A coil winder's operating panel hangs on an arm outside a sheet cover. Behind the cover stands a welded post, and the arm's pull has to reach it.

Datum: post's centre line, 1,094 mm above the floor.
- Post: steel tube 40 x 40 mm, wall 3 mm, painted after welding.
- The cover is 2 mm thick; its inner face runs 38 mm outside the post's outer face.
- The arm is 36 mm high and is bolted on from outside, at the middle of its height, by two M8 screws: one 10.8 mm in front of the datum and 1 mm above it, the other 11 mm behind and 1.7 mm below. They reach 11 mm past the cover's inner face.
- Load: a panel of about 4 kg, 200 mm out from the cover, and a push of 60 N by hand, 330 mm out; turned forward, 240 and 330 mm in front of the datum.
- The cover must not be dented when the screws are tightened.

150 a year.

The post's 3 mm wall would give an M8 screw little more than two turns, and tightening across an empty 38 mm gap would pull the cover in. A solid block solves both: it fills the gap, backs the cover and holds the threads.

I saw it from S235 square bar, because it is welded to the post: 38 mm thick and 40 x 40 mm, the post's own width. Its top and bottom edges leave plain corners for the weld.

The M8 threads have 11 mm of screw in them. Hand and panel give 60 x 330 + 40 x 200 = 28 N m; over half the arm's height, 18 mm, that is 770 N a screw, so the thread is ample. Turned forward, they twist the joint with 29 N m, or 1.3 kN across each screw, which its clamping force takes.

The threads are cut after welding. The two holes lie on a slight slope, and welding would otherwise move them against the arm.

The model, in build123d:

```python
"""Pendant pad."""

import functools
from typing import NamedTuple
from build123d import *

RIGHT = (1, 0, 0)
BACK = (0, 1, 0)
UP = (0, 0, 1)


def pm(half, centre=0):
    return (centre - half, centre + half)


def mid(span):
    return (span[0] + span[1]) / 2


def size(span):
    return span[1] - span[0]


def grid(*axes):
    """Every point with one value from each axis; an axis is a number or a list of them."""
    points = [()]
    for values in axes:
        points = [(*p, v) for p in points for v in (values if isinstance(values, (list, tuple)) else [values])]
    return points


def facing(at, way, x_way=None):
    """The place whose z axis points along way."""
    return Location(Plane(origin=at, x_dir=x_way or (BACK if way[0] else RIGHT), z_dir=way))


class Screws(NamedTuple):
    """A screw pattern. at: where each thread begins; way: toward the head; grip: what is clamped; sink: counterbore depth."""

    standard: str
    d: float
    length: float
    grip: float
    way: tuple
    at: list
    sink: float = 0


CAP = "ISO4762"
GRUB = "ISO4026"
PITCH = {3: 0.5, 4: 0.7, 5: 0.8, 6: 1, 8: 1.25, 10: 1.5, 16: 2}
CLEARANCE = {3: 3.4, 4: 4.5, 5: 5.5, 6: 6.6, 8: 9, 10: 11}
COUNTERBORE = {3: 6.5, 4: 8, 5: 10, 6: 11, 8: 15, 10: 18}
PANEL = 2
HALF_WIDTH = 580
PORTAL_YS = (535, 968)
PORTAL_TUBE = 40
PORTAL_AT = 520
PENDANT_PAD_Z = (1074, 1114)
PIVOT_AT = (598, 418, 1108)
PENDANT_LEAN = -7
PIVOT = Pos(PIVOT_AT) * Rot(PENDANT_LEAN, 0, 0)  # the arm rises toward the operator
PENDANT_ARM = 36
PENDANT_ARM_SCREWS = Screws(CAP, 8, 40, 27 + PANEL, RIGHT, grid(-PENDANT_ARM / 2 - PANEL, pm(11, 118), 0), 9)
CUT = Mode.SUBTRACT
WAY = {"x": RIGHT, "y": BACK, "z": UP}


def section_plane(axis, at):
    return {"x": Plane.YZ.offset(at), "y": Plane.XZ.offset(-at), "z": Plane.XY.offset(at)}[axis]


def block(xs, ys, zs, mode=Mode.ADD):
    with Locations((mid(xs), mid(ys), mid(zs))):
        Box(abs(size(xs)), abs(size(ys)), abs(size(zs)), mode=mode)


def boss(axis, span, d, at=(0, 0), mode=Mode.ADD):
    with BuildSketch(section_plane(axis, span[0])) as section, Locations(*(at if isinstance(at, list) else [at])):
        Circle(d / 2)
    extrude(section.sketch, size(span), WAY[axis], mode=mode)


@functools.cache
def screw_hole(standard, d, length, grip, sink):
    """Counterbore, clearance hole, thread two pitches past the tip, and the tap drill two pitches further."""
    tapped_to = grip - length - 2 * PITCH[d]
    with BuildPart() as hole:
        if standard == GRUB:
            boss("z", (-length - 1, sink), d)
        else:
            boss("z", (tapped_to, 0), d)
            boss("z", (tapped_to - 2 * PITCH[d], tapped_to), round(d - PITCH[d], 1))
            boss("z", (0, grip), CLEARANCE[d])
            if sink:
                boss("z", (grip, grip + sink), COUNTERBORE[d])
    return hole.part


def holes(*patterns, frame=Location()):
    """What a piece has of each screw pattern: clearance where it is clamped, thread where it takes the screw."""
    for screws in patterns:
        hole = screw_hole(*screws[:4], screws.sink)
        with Locations(*[frame * facing(at, screws.way) for at in screws.at]):
            add(hole, mode=CUT)


def done(builder, threads=(), datum=Vector()):
    """A piece that stands around its own origin, with its threads."""
    piece = builder.part
    piece.datum = datum
    piece.threads = [{**t, "from": tuple(t["from"] - datum), "to": tuple(t["to"] - datum)} for t in threads]
    return piece


def centred(builder, threads=()):
    """A piece drawn from the machine's sizes gets its origin in the middle of its underside; datum is where that lies in the machine."""
    box = builder.part.bounding_box()
    datum = Vector(round(box.center().X, 1), round(box.center().Y, 1), round(box.min.Z, 1))
    with BuildPart() as piece, Locations(-datum):
        add(builder.part)
    return done(piece, threads, datum)


with BuildPart() as p:
    block((PORTAL_AT + PORTAL_TUBE / 2, HALF_WIDTH - PANEL), pm(PORTAL_TUBE / 2, PORTAL_YS[0]), PENDANT_PAD_Z)
    holes(PENDANT_ARM_SCREWS, frame=PIVOT)

result = centred(p)
```
